Two lead batteries stand side by side in the nose of a tracked mower and need a seat on the frame.
- Each battery: 223 mm across the machine, 106 mm fore and aft, 163 mm high without its poles, 12 kg.
- Frame: a cross tube 50 mm high. Its rear face and its axis height are the datum.
- Behind: a moving crossbar comes to within 123 mm of that face. It stays at least 11 mm below the axis height.
- Below: the mower deck rises to 63 mm under the axis.
- A hold-down strap over each battery takes an M6 bolt in front and behind, 69 mm from the batteries' centreline, at 45 mm above the axis.
- Separate plates close both ends.
- Slopes of 50 degrees in every direction; rain gets in.
- 300 a year.

The space between cross tube and crossbar allows one row of batteries and thin walls. I fold the seat from 2 mm DC01 as a long hat section. It is 107 mm wide inside and 449 mm long, which gives the batteries 1 mm of play. At the crossbar's height it measures 111 of the 123 mm outside.

The front wall lies flat on the tube and is welded there. The underside ends 49 mm below the axis, 14 mm above the raised deck. At the lower front bend, 24 kg on a 55 mm lever gives 13 N m. Spread over 449 mm of 2 mm sheet, that is about 43 MPa, before the end plates help.

The walls stand 92 mm high, so the batteries cannot slide out on a slope. Their tops turn outward as flanges, with four holes for M6 clinch nuts for the straps. Four half-round notches in the floor's ends, near its corners, drain it. Each is 12 mm wide and 6 mm deep, and opens into the 1 mm gap between battery and end plate. Whole holes 15 mm further in would lie under the batteries' flat bases, 8 mm inside their edges, and rainwater would only seep to them. The end plates' welds skip the notches.

CAD program (CadQuery, mm):

```python
"""Battery tray. The origin is the middle of the floor's upper face, 55.5 mm behind the cross tube's rear face and 47 mm below its axis; y points to the rear, z up."""

import cadquery as cq

SHEET = 2
CLINCH = {4: (5.4, 7.9, 2), 5: (6.4, 8.7, 2), 6: (8.7, 11, 4)}  # self-clinching nuts: hole, body, height
BATTERY, BATTERY_Z, TRAY_TOP, TRAY_PLAY = (223, 106, 163), 258, 350, 1
TRAY_L, TRAY_W = 2 * BATTERY[0] + 3 * TRAY_PLAY, BATTERY[1] + TRAY_PLAY  # inside
BATTERY_X = (BATTERY[0] + TRAY_PLAY) / 2
STRAP_BOLT_Y = 69
STRAP_FOOT = 80
DRAIN_D = 6

half, wall = TRAY_W / 2, TRAY_TOP - BATTERY_Z
section = [
    (STRAP_FOOT, wall),
    (half, wall),
    (half, 0),
    (-half, 0),
    (-half, wall),
    (-STRAP_FOOT, wall),
    (-STRAP_FOOT, wall - SHEET),
    (-half - SHEET, wall - SHEET),
    (-half - SHEET, -SHEET),
    (half + SHEET, -SHEET),
    (half + SHEET, wall - SHEET),
    (STRAP_FOOT, wall - SHEET),
]

tray = cq.Workplane("YZ").polyline(section).close().extrude(TRAY_L / 2, both=True)

# insides of the bends, then their outsides
tray = (
    tray.edges("|X")
    .filter(lambda e: abs(e.Center().y) < STRAP_FOOT - 1 and -1 < e.Center().z < wall - 1)
    .fillet(SHEET)
)
tray = (
    tray.edges("|X")
    .edges(">Z or <Z")
    .filter(lambda e: abs(e.Center().y) < STRAP_FOOT - 1)
    .fillet(2 * SHEET)
)

tray = (
    tray.copyWorkplane(cq.Workplane("XY", origin=(0, 0, wall)))
    .rarray(2 * BATTERY_X, 2 * STRAP_BOLT_Y, 2, 2)
    .circle(CLINCH[6][0] / 2)
    .cutBlind(-SHEET)
)

# half holes in the floor's ends, whose outer 1 mm the batteries leave open; the end plates' welds skip them
tray = (
    tray.copyWorkplane(cq.Workplane("XY"))
    .rarray(TRAY_L, TRAY_W - 30, 2, 2)
    .circle(DRAIN_D)
    .cutBlind(-SHEET)
)

result = tray
```
